The outer shell closes the right leg of a walking toy robot, carries the leg's outer bearings and shows most of its shape; 100,000 a year are wanted. Taking the hip axis and the leg's seam as datum, two fixed 4 mm rods end 12.5 mm outward, one on the axis with a 7 mm clip at the seam and one 20 mm ahead, which carries a strut 8 mm wide centred on the seam; a 3 mm ankle pin is 103 mm below and ends 20 mm outward, beyond a gear housing that reaches 14.2 mm; 2.6 mm screws with 4.9 mm heads go into the inner shell 3 mm ahead, 24, 60 and 81 mm below; that shell's lip, 0.9 mm thick and 1.1 mm inside the leg's outline, stands 1.2 mm past the seam; and a front guard is trapped by two tabs, 1.5 mm thick, that start 28 mm ahead, around 16 and 85 mm below. The leg swings 8° each way and may carry 118 N.

Closing the leg should finish the bearings and trap the loose pieces, so the three screws are the only fasteners.

A boss with a 4.1 mm bore starts 3 mm from the seam, clear of the clip, and holds the last 9.5 mm of the hip rod. At the ankle a second boss starts just outside the gear housing and takes 5.5 mm of the pin. With the other shell sharing 118 N, that is 59 / (3 × 5.5) = 3.6 MPa.

Two ribs beside the front rod stop 4.3 mm from the seam. They keep the strut in line with 0.3 mm to spare and leave the rod free to move between them. Slots behind the front face hold the guard's tabs.

The screws sit in 5.5 mm wells with 1.8 mm floors. Walls are 2 mm. Injection-moulded ABS gives the calf, barrels and panel lines in one piece, and the gate is at the back of the calf.

CAD program (CadQuery, mm):

```python
"""Leg outer right, drawn as the left one and mirrored at the end.

The seam is at x = 0 and the hip axis at y = 12, z = 140; outward is -x, ahead is -y and up is +z.
"""

import math
import cadquery as cq

FACE = cq.Plane.named("XZ")
SIDE = cq.Plane.named("YZ")
WALL, THIN_WALL, PIN_DRAFT, BORE_DRAFT = 2.0, 1.4, 0.7, 0.6
LIP, LIP_HEIGHT, PLAY = 0.92, 1.2, 0.1
FLOOR = 1.8  # under a screw's head
SCREW_CLEAR, SCREW_WELL = 2.8, 5.5


def both(half):
    """The whole outline from its half."""
    return half + [(-u, v, r) for u, v, r in reversed(half) if u]


def oblong(u0, u1, v0, v1, radius=0):
    return [(u0, v0, radius), (u1, v0, radius), (u1, v1, radius), (u0, v1, radius)]


HIP = (12, 140)
ANKLE, LINK_OFFSET = (12, 37), 20  # the body's weight stands between hip and link, and so takes up the play of their pins
LINK_TOP = (HIP[0] - LINK_OFFSET, HIP[1])
LINE_DEPTH = 0.35
THIGH_OUTLINE = [(-2, 152.8, 8), (-19, 145, 8), (-20, 125, 30), (-17.3, 88, 1), (16.6, 88, 1), (21, 128, 30), (22, 148.5, 7), (14, 153.5, 7)]
THIGH = [(0, THIGH_OUTLINE, 0), (11.4, 0.3, 4), (15.4, 3.2, 3)]
SHIN = [(0, [(-16.6, 94.5, 4), (-22, 84, 10), (-23, 56, 10), (-21, 44, 4.5), (19, 44, 4.5), (26, 66, 20), (24, 86, 10), (15, 97.5, 4.5)], 0), (15.6, 0.4, 4), (20.4, 4.2, 3)]
CALF = [(0, [(-14, 81, 3), (-16.5, 62, 6), (-12, 49.5, 3), (9, 49.2, 3), (19.5, 60, 6), (19, 80, 6), (8, 88, 4)], 0), (18.6, 0.45, 3), ((22.8, 62, -0.06), 3.4, 2.5)]
CUFF = [(0, [(-21.5, 54.5, 2), (-29.6, 46.5, 4), (-30.6, 39, 0.8), (24.6, 40, 0.8), (22.4, 53, 2)], 0), (19.5, 0.3, 1.6)]
CUFF_MOUTH, CUFF_ROOM = [(-28.3, 42, 0.5), (-28.9, 20, 0.5), (22.6, 20, 0.5), (21.8, 43, 0.5)], 17.4
HIP_BARREL, KNEE_BARREL, ANKLE_DISC, HIP_DISC = ((-17, 134), 7.2, 19.6), ((-13, 96.5), 6.2, 20.8), (ANKLE, 8.8, 23.3), ((5, 139), 11, 17.4)  # centre, radius, height
BARRELS = (KNEE_BARREL, ANKLE_DISC, HIP_BARREL, HIP_DISC)
SHIN_PANEL = [(9.9, 79, 0), (24, 79, 0), (24, 59.6, 0), (9.9, 68.4, 0)]  # x, z: sunk beside the guard
CALF_NOTCH, CALF_NOTCH_FLOOR = [(-19, 63.4, 0.4), (-11, 60.4, 0.4), (-9, 52.6, 0.4), (-19, 52.6, 0.4)], 19.5
BARREL_SLOTS, BARREL_FLAT = (131.9, 135), 0.5
LEG_SCREWS, CALF_VENTS = [(9, 116), (9, 80), (9, 59)], range(62, 75, 4)
GUARD_SEAT = 16
GUARD_OUTLINE = both([(0, 123.5, 8), (7.5, 123.2, 2.5), (9.5, 112, 8), (12.4, 103, 2), (12.5, 79.5, 1), (10.1, 78, 1), (9.3, 56.2, 2.5), (0, 55.9, 8)])
GUARD_TABS = [(121.5, 126.5), (52.5, 57.8)]
ROD_D = 4
PIN_D, PIN_PLAY = 3, 0.1  # at the ankles
LINK_WIDTH = 8
CASE_ROOM = 12.8


def ring(plane, outline, height=0):
    """The outline as a wire with rounded corners, at a height or on a slope (height, at v, rise)."""
    level, at, rise = height if isinstance(height, tuple) else (height, 0, 0)
    points = [plane.toWorldCoords((u, v, level + rise * (v - at))) for u, v, _ in outline]
    corners = []
    for before, point, after, (*_, radius) in zip(points[-1:] + points, points, points[1:] + points[:1], outline):
        back, ahead = (before - point).normalized(), (after - point).normalized()
        half = back.getAngle(ahead) / 2
        run = min(radius / math.tan(half), 0.48 * (before - point).Length, 0.48 * (after - point).Length)
        sag = run * (1 - math.sin(half)) / math.cos(half)
        corners.append((point + back * run, point + (back + ahead).normalized() * sag, point + ahead * run) if radius else (point,))
    edges = []
    for corner, following in zip(corners, corners[1:] + corners[:1]):
        if len(corner) == 3:
            edges.append(cq.Edge.makeThreePointArc(*corner))
        edges.append(cq.Edge.makeLine(corner[-1], following[0]))
    return cq.Wire.assembleEdges(edges)


def inset(outline, amount):
    """The outline moved inward; outward if the amount is negative."""
    points = [cq.Vector(u, v, 0) for u, v, _ in outline]
    sense = math.copysign(1, sum(a.cross(b).z for a, b in zip(points, points[1:] + points[:1])))
    moved = []
    for before, point, after, (*_, radius) in zip(points[-1:] + points, points, points[1:] + points[:1], outline):
        come, go = (point - before).normalized(), (after - point).normalized()
        normal = cq.Vector(0, 0, sense).cross(come + go) * (1 / (1 + come.dot(go)))
        bend = math.copysign(1, sense * come.cross(go).z)
        moved.append((point.x + amount * normal.x, point.y + amount * normal.y, radius and max(radius - bend * amount, 0.3)))
    return moved


def shifted(outline, to):
    return [(u + to[0], v + to[1], r) for u, v, r in outline]


def between(first, second, share):
    """A level part of the way from one level to another."""
    mix = lambda a, b: tuple(p + (q - p) * share for p, q in zip(a, b))
    return mix(first[0], second[0]), [mix(a, b) for a, b in zip(first[1], second[1])]


def is_flat(face):
    origin, normal = face.Vertices()[0].Center(), face.normalAt()
    return all(abs((p - origin).dot(normal)) < 1e-6 for e in face.Edges() for p in e.positions([0, 0.5, 1]))


def loft_sides(wires, ruled=False):
    """The faces of a loft without its two ends."""
    ends = [cq.Face.makeFromWires(w).Center() for w in (wires[0], wires[-1])]
    faces = cq.Solid.makeLoft(wires, ruled).Faces()
    sides = [f for f in faces if all((f.Center() - end).Length > 1e-4 for end in ends)]
    return [cq.Face.makeFromWires(f.outerWire()) if is_flat(f) else f for f in sides]


def form(levels, wall=0):
    """A drafted body lofted through its levels and blended at each; with a wall, the room inside it."""
    stations = []
    for k, (height, outline, _) in enumerate(levels):
        outline = outline if isinstance(outline, list) else inset(levels[0][1], outline)
        level, at, rise = height if isinstance(height, tuple) else (height, 0, 0)
        drop = wall * (0 if k == 0 else 1 if k == len(levels) - 1 else 0.4)
        stations.append(((level - drop - at * rise, 0, rise), inset(outline, wall) if wall else outline))
    steps = [
        [cq.Vector(q[0] - p[0], q[1] - p[1], b[0][0] + b[0][2] * q[1] - a[0][0] - a[0][2] * p[1]) for p, q in zip(a[1], b[1])]
        for a, b in zip(stations, stations[1:])
    ]
    lengths = [sum(v.Length for v in step) / len(step) for step in steps]
    last = ring(SIDE, stations[0][1], stations[0][0])
    faces = [cq.Face.makeFromWires(last)]
    for k, station in enumerate(stations[1:], 1):
        radius, top = levels[k][2] - wall, k == len(levels) - 1
        path = [station]
        if radius > (0.9 if wall else 0):
            if top:
                turn = max(math.pi / 2 - v.getAngle(cq.Vector(0, 0, math.copysign(1, v.z))) for v in steps[k - 1])
            else:
                turn = max(v.getAngle(w) for v, w in zip(steps[k - 1], steps[k]))
            run = radius * math.tan(turn / 2)
            start = between(station, stations[k - 1], min(run / lengths[k - 1], 0.46))
            end = (station[0], inset(station[1], run)) if top else between(station, stations[k + 1], min(run / lengths[k], 0.46))
            path = [start, between(between(start, end, 0.5), station, 0.5), end]
        wires = [ring(SIDE, outline, height) for height, outline in path]
        faces += loft_sides([last, wires[0]], ruled=True)
        if len(wires) > 1:
            faces += loft_sides(wires)
        last = wires[-1]
    faces.append(cq.Face.makeFromWires(last))
    return cq.Workplane(obj=cq.Solid.makeSolid(cq.Shell.makeShell(faces)))


def prism(plane, outline, start, end):
    """The outline drawn straight from one height to another."""
    return cq.Workplane(plane).add(ring(plane, outline, start)).toPending().extrude(end - start)


def pad(outline, start, end, draft):
    """The outline drawn from one height to another, narrowing as it goes."""
    return form([(start, outline, 0), (end, abs(end - start) * math.tan(math.radians(draft)), 0)])


def turned(spot, profile):
    """A profile of (radius, height) or (radius, height, corner radius) revolved about the side plane's normal at a spot."""
    section = cq.Plane(origin=(0, *spot), xDir=(0, 1, 0), normal=(0, 0, -1))
    wire = ring(section, [(*p, 0)[:3] for p in profile])
    return cq.Workplane(section).add(wire).toPending().revolve(360, (0, 0, 0), (0, 1, 0))


def post(spot, d, root, tip, blend=0):
    """A round post or core pin of diameter d at its tip, drafted toward its root."""
    flare = abs(tip - root) * math.tan(math.radians(PIN_DRAFT))
    return turned(spot, [(0, root), (d / 2 + flare, root), (d / 2, tip, blend), (0, tip)])


def tube(spot, outside, inside, root, tip):
    """A drafted boss whose hole has its size at the root, and a lead-in at the tip."""
    flare, lead = abs(tip - root) * math.tan(math.radians(BORE_DRAFT)), math.copysign(0.3, root - tip)
    return turned(spot, [(inside / 2, root), (outside / 2 + 1.3 * flare, root), (outside / 2, tip), (inside / 2 + flare + 0.3, tip), (inside / 2 + flare, tip + lead)])


def rebate(room):
    """The step that takes the other half's lip."""
    rim = max(room.faces("<X").vals(), key=lambda f: f.Area()).outerWire()
    return cq.Workplane("YZ").add(rim.offset2D(LIP + PLAY)[0]).toPending().extrude(LIP_HEIGHT + PLAY)


def leg_form(wall=0):
    body = form(THIGH, wall)
    for levels in (SHIN, CALF, CUFF):
        body = body.union(form(levels, wall))
    for centre, radius, height in BARRELS:
        body = body.union(post(centre, 2 * (radius - wall) - 0.5, 0, height - wall, blend=0 if wall else 1.2))
    if wall:  # the knee's hollow opens into the shin's
        body = body.union(pad(shifted(oblong(-2.2, 2.2, -6.6, 0, 0.5), KNEE_BARREL[0]), 0, 16.4, PIN_DRAFT))
    return body


def leg_skin():
    skin = leg_form()
    for centre, radius, height in BARRELS:
        skin = skin.cut(turned(centre, [(radius * 0.45, height - 0.5), (radius * 0.62, height - 0.5), (radius * 0.66, height + 0.1), (radius * 0.41, height + 0.1)]))
    # panels of even depth
    skin = skin.cut(prism(FACE, SHIN_PANEL, 17.6, 25).cut(form(SHIN, LINE_DEPTH)))
    skin = skin.cut(pad(CALF_NOTCH, 24, CALF_NOTCH_FLOOR, 1).cut(form(CALF, 0.9)))
    (y, z), radius, height = HIP_BARREL
    skin = skin.cut(pad(oblong(y - radius - 1, y - radius + BARREL_FLAT, z - 5, z + 5), height + 1, 0, 0.55))
    for low in BARREL_SLOTS:
        skin = skin.cut(pad(oblong(y - radius, y - radius + 1.3, low, low + 1.1), height + 1, 13.5, 0.7))
    for z in CALF_VENTS:
        skin = skin.cut(prism(SIDE, oblong(-10, 1, z - 0.6, z + 0.6, 0.5), 22.2 - 0.06 * (z - 62), 24))
    for spot in LEG_SCREWS:  # the bores in which screw heads sink
        skin = skin.cut(post(spot, SCREW_WELL, 50, FLOOR))
    return skin


def make_leg_outer_left():
    room, guide = leg_form(WALL), LINK_WIDTH / 2 + 0.3
    hollow = room.union(rebate(room))
    for spot in LEG_SCREWS:
        hollow = hollow.cut(post(spot, SCREW_WELL + 2.6, 50, 0))
    hollow = hollow.cut(tube(HIP, 7.6, ROD_D + PIN_PLAY, 16, 3))
    for way in (1, -1):  # ribs that guide the link's upper eye
        y = LINK_TOP[0] + way * 3.3
        hollow = hollow.cut(pad(oblong(y - 0.75, y + 0.75, HIP[1] - 5, HIP[1] + 5), 16, guide, PIN_DRAFT))
    for low, high in GUARD_TABS:  # behind the guard's tabs
        hollow = hollow.cut(form([(24, oblong(-GUARD_SEAT - 0.15, -GUARD_SEAT + 1.7, low - 0.25, high + 0.25), 0), (0, 0.25, 0)]))
    hollow = hollow.cut(form([(24, oblong(-GUARD_SEAT - 3.4, -GUARD_SEAT - 1.4, 51, 55.9), 0), (0, 0.25, 0)]))

    part = leg_skin().cut(hollow)
    # the cuff's opening, through the rim too
    part = part.cut(pad(CUFF_MOUTH, 0, CUFF_ROOM, 1)).cut(prism(SIDE, CUFF_MOUTH, 0, -2))
    guard = inset(GUARD_OUTLINE, -0.05)
    part = part.cut(prism(FACE, guard, GUARD_SEAT - 0.05, 35))
    opening = pad(oblong(-20, 0, GUARD_TABS[1][1] + 1, GUARD_TABS[0][0] - 1), -2, 14, PIN_DRAFT)
    part = part.cut(prism(FACE, guard, GUARD_SEAT - 2.6, GUARD_SEAT).intersect(opening))
    part = part.union(tube(ANKLE, 6.6, PIN_D + PIN_PLAY, ANKLE_DISC[2] - 1, CASE_ROOM + THIN_WALL + 0.3))
    screw_holes = cq.Workplane("YZ").workplane(offset=-0.5).pushPoints(LEG_SCREWS).circle(SCREW_CLEAR / 2).extrude(FLOOR + 1)
    return part.cut(screw_holes)


result = make_leg_outer_left().mirror("YZ")
```
